The output shaft of a servo gearhead takes torque from a thin steel cup and gives it to a customer's pulley. z = 0 is the machine's face, plus toward the tip.

- Pulley: 22 h7 seat, 36 mm long, tip at z 43.5; key 6 × 6 × 30 mm to DIN 6885, with square ends whose corners the fitter rounds to 1 mm; M6 end thread, 16 mm deep.
- Lip seal for a 25 mm shaft, z −3.5 to 1.5.
- Bearing, 30 mm bore, z −9 to −37; its split inner ring is closed by an M30 × 1 nut, z −9 to −4.5.
- Cup: seats at z −46.5 on a face 40 mm across, with a 16 mm centring bore. Cup and clamping ring are 7 mm thick together. Eight M5 screws on a 28 mm circle, from 0° in 45° steps, go 5 mm into the shaft; a 4 mm pin at 112.5° on a 32 mm circle goes 5 mm in.

Loads: 1,268 N sideways at z 25.5, 870 N axially, 100 N m peak. Splash water. 800 a year.

The cup must run true to the bearing, so the journal, the 16 mm pilot and the hub face are ground in one holding. The shaft is turned from tempered 42CrMo4 bar, threaded, milled and drilled before that, and nickel plated against splash water with journal and hub masked. The 25 mm seal track must be plunge-ground before plating, to Ra 0.2 to 0.8 µm, as a turned spiral would pump grease or water under the lip. The centre in the pilot's end steadies the shaft for grinding. It is a 60° cone, 4 mm across, as a 60° machine centre would touch a 90° cone only with its point; a relief hole at its bottom, 2 mm across and 2 mm deep, keeps that point clear.

Diameters step up from the tip, 22, 25, 30 and 40 mm, so nut and bearing go on from the front, the bearing pressed against the 40 mm hub. The side load bends the 25 mm length most, just ahead of the thread: 1,268 N × 29.5 mm / 1,534 mm³ = 24 MPa. Peak torque puts 48 MPa of shear in the plain 22 mm section.

The hub is 9.5 mm thick, enough for blind M5 threads. The pilot is 6.5 mm long, so it centres both cup and clamping ring. The thread runs 0.5 mm past both faces of the nut. Grooves behind thread and journal give tool and wheel a run-out. The keyway is closed at both ends and 0.02 mm narrower than the key.

The model, in build123d:

```python
"""Output shaft."""

import math
from build123d import *

BREAK = 0.3  # broken edges
LEAD = 0.5  # lead-in chamfers
UNDERCUT_W, UNDERCUT = 2, 0.3  # run-out for the wheel at a ground shoulder
SLIP = 0.02  # play of a pilot, off the inner piece
CLOSE = 0.01  # the same on the pilot that centres the cup
TIGHT = 0.01  # a bearing journal's excess, m5
KEY_GRIP = 0.02  # a shaft's keyway is this much narrower than its key, P9
DRILL_POINT = 140
PITCH = {4: 0.7, 5: 0.8, 6: 1, 8: 1.25}
DOWEL_D = 4  # m6
DOWEL_PRESS = 3.98  # reamer for the hole that holds a dowel
SHAFT_D, SHAFT_L, TIP_AT = 22, 36, 43.5  # h7
SHOULDER_ANGLE = 30
KEY_B, KEY_L, KEY_CORNER, KEY_DEPTH, KEY_FROM_TIP = 6, 30, 1, 3.5, 0.8  # section and keyway to DIN 6885
OUT_BEARING_D = 30
OUT_BEARING_W = 28
SEAL_D = 25
OUT_BEARING_AT = -9
END_THREAD, END_THREAD_L = 6, 16
THREAD_LEAD = 0.7
NUT_T = 4.5
NUT_RELIEF_D, NUT_OVERRUN = 28.5, 0.5  # the shaft's thread runs on past both faces of the nut
HUB_D, HUB_AT = 40, -46.5
HUB_PILOT_D, HUB_PILOT_L, CENTRE_D = 16, 6.5, 4  # ground with the journal; it centres cup and clamping ring
CENTRE_ANGLE, CENTRE_HOLE_D, CENTRE_HOLE_L = 60, 2, 2  # the relief hole keeps the machine centre's point clear
HUB_CIRCLE, HUB_SCREWS, HUB_SCREW_D, HUB_SCREW_L = 28, 8, 5, 12  # they carry 170 N m by friction
HUB_DOWEL_CIRCLE = 32
HUB_DOWEL_IN = 5
HUB_DOWEL_ANGLE = 90 + 180 / HUB_SCREWS
BOSS_T = 2.5
RETAINER_T = 4.5
OUT_BEARING_END_AT = OUT_BEARING_AT - OUT_BEARING_W
THREAD_AT, THREAD_END_AT = OUT_BEARING_AT + NUT_T + NUT_OVERRUN, OUT_BEARING_AT - NUT_OVERRUN
KEY_AT = TIP_AT - KEY_FROM_TIP - KEY_L / 2


def thread_length(d, engaged):
    """A thread runs two pitches past its screw's tip."""
    return engaged + 2 * PITCH[d]


HUB_THREAD_L = thread_length(HUB_SCREW_D, HUB_SCREW_L - RETAINER_T - BOSS_T)
SHOULDER_L = (SEAL_D - SHAFT_D) / 2 / math.tan(math.radians(SHOULDER_ANGLE))
SHAFT_OUTSIDE = [
    (SHAFT_D - SLIP, TIP_AT, BREAK), (SHAFT_D - SLIP, TIP_AT - SHAFT_L), (SEAL_D, TIP_AT - SHAFT_L - SHOULDER_L), (SEAL_D, THREAD_AT),
    (OUT_BEARING_D, THREAD_AT, THREAD_LEAD), (OUT_BEARING_D, THREAD_END_AT), (OUT_BEARING_D + TIGHT, THREAD_END_AT),
    (OUT_BEARING_D + TIGHT, OUT_BEARING_END_AT), (HUB_D, OUT_BEARING_END_AT, BREAK), (HUB_D, HUB_AT, BREAK),
    (HUB_PILOT_D - CLOSE, HUB_AT), (HUB_PILOT_D - CLOSE, HUB_AT - HUB_PILOT_L, LEAD),
]
PILOT_END_AT = HUB_AT - HUB_PILOT_L
CENTRE_HOLE_AT = PILOT_END_AT + (CENTRE_D - CENTRE_HOLE_D) / 2 / math.tan(math.radians(CENTRE_ANGLE / 2))
CENTRE_HOLE_END_AT = CENTRE_HOLE_AT + CENTRE_HOLE_L
SHAFT_CENTRE = [
    (0, TIP_AT), (0, CENTRE_HOLE_END_AT + CENTRE_HOLE_D / 2 / math.tan(math.radians(DRILL_POINT / 2))),
    (CENTRE_HOLE_D, CENTRE_HOLE_END_AT), (CENTRE_HOLE_D, CENTRE_HOLE_AT), (CENTRE_D, PILOT_END_AT),
]


def with_edges(corners):
    """A contour with its square corners chamfered or rounded: each point as radius + z j, with the centre of the arc that reaches it."""
    points, path = [complex(d / 2, z) for d, z, *_ in corners], []
    for k, (here, (_, _, *edge)) in enumerate(zip(points, corners)):
        if edge:
            back, on = (edge[0] * (p - here) / abs(p - here) for p in (points[k - 1], points[(k + 1) % len(points)]))
            path += [(here + back, None), (here + on, here + back + on if "round" in edge else None)]
        else:
            path.append((here, None))
    return path


def half_section(outside, bore):
    """The sketch between an outside and a bore contour."""
    path = with_edges([*outside, *reversed(bore)])
    with BuildSketch(Plane.XZ) as section:
        with BuildLine():
            for (start, _), (end, centre) in zip(path, path[1:] + path[:1]):
                if centre is None:
                    Line((start.real, start.imag), (end.real, end.imag))
                else:
                    middle = centre + (start + end - 2 * centre) / math.sqrt(2)
                    ThreePointArc(*[(p.real, p.imag) for p in (start, middle, end)])
        make_face()
    return section.sketch


def on_circle(circle_d, angles):
    return [(circle_d / 2 * math.cos(math.radians(a)), circle_d / 2 * math.sin(math.radians(a))) for a in angles]


def evenly(count):
    return [360 * k / count for k in range(count)]


def face(z, toward):
    """Places features on the face at z that looks toward the "output" or the "motor"; their own +Z leaves the metal."""
    return lambda points: [Location((x, y, z), (0 if toward == "output" else 180, 0, 0)) for x, y in points]


def point_length(d):
    return d / 2 / math.tan(math.radians(DRILL_POINT / 2))


def drilled_depth(d, length):
    """The full-size depth of the tap drill under a thread."""
    return length + 1.5 * PITCH[d] + 0.1


def blind_hole(d, length, drill_d, drilled):
    """A chamfered hole of d by length at the mouth of a deeper drilled one, down from z = 0."""
    with BuildPart() as hole:
        with BuildSketch(Plane.XZ):
            step = [(drill_d / 2, -length), (d / 2, -length)] if drill_d < d else []
            Polygon((0, 0), (0, -drilled - point_length(drill_d)), (drill_d / 2, -drilled), *step, (d / 2, -BREAK), (d / 2 + BREAK, 0), align=None)
        revolve(axis=Axis.Z)
    return hole.part


def tapped_hole(d, length, drilled=None):
    return blind_hole(d, length, round(d - PITCH[d], 1), drilled or drilled_depth(d, length))


def dowel_hole(depth):
    """Reamed a little deeper than the pin goes."""
    return blind_hole(DOWEL_PRESS, depth + 0.5, DOWEL_D - 0.2, depth + 1.2)


def ring_section(d_in, d_out, z, width):
    with BuildSketch(Plane.XZ) as section:
        with Locations((d_in / 2, z)):
            Rectangle((d_out - d_in) / 2, width, align=Align.MIN)
    return section.sketch


with BuildPart() as shaft:
    revolve(half_section(SHAFT_OUTSIDE, SHAFT_CENTRE), Axis.Z)
    revolve(ring_section(NUT_RELIEF_D, HUB_D, THREAD_END_AT - UNDERCUT_W, UNDERCUT_W), Axis.Z, mode=Mode.SUBTRACT)
    revolve(ring_section(OUT_BEARING_D - 2 * UNDERCUT, HUB_D, OUT_BEARING_END_AT, UNDERCUT_W), Axis.Z, mode=Mode.SUBTRACT)
    with BuildSketch(Plane.XZ.offset(KEY_DEPTH - SHAFT_D / 2)):
        with Locations((0, KEY_AT)):
            RectangleRounded(KEY_B - KEY_GRIP, KEY_L, KEY_CORNER)
    extrude(amount=-KEY_B, mode=Mode.SUBTRACT)
    with Locations((0, 0, TIP_AT)):
        add(tapped_hole(END_THREAD, END_THREAD_L), mode=Mode.SUBTRACT)
    with Locations(*face(HUB_AT, "motor")(on_circle(HUB_CIRCLE, evenly(HUB_SCREWS)))):
        add(tapped_hole(HUB_SCREW_D, HUB_THREAD_L), mode=Mode.SUBTRACT)
    with Locations(*face(HUB_AT, "motor")(on_circle(HUB_DOWEL_CIRCLE, [HUB_DOWEL_ANGLE]))):
        add(dowel_hole(HUB_DOWEL_IN), mode=Mode.SUBTRACT)

result = shaft.part
```
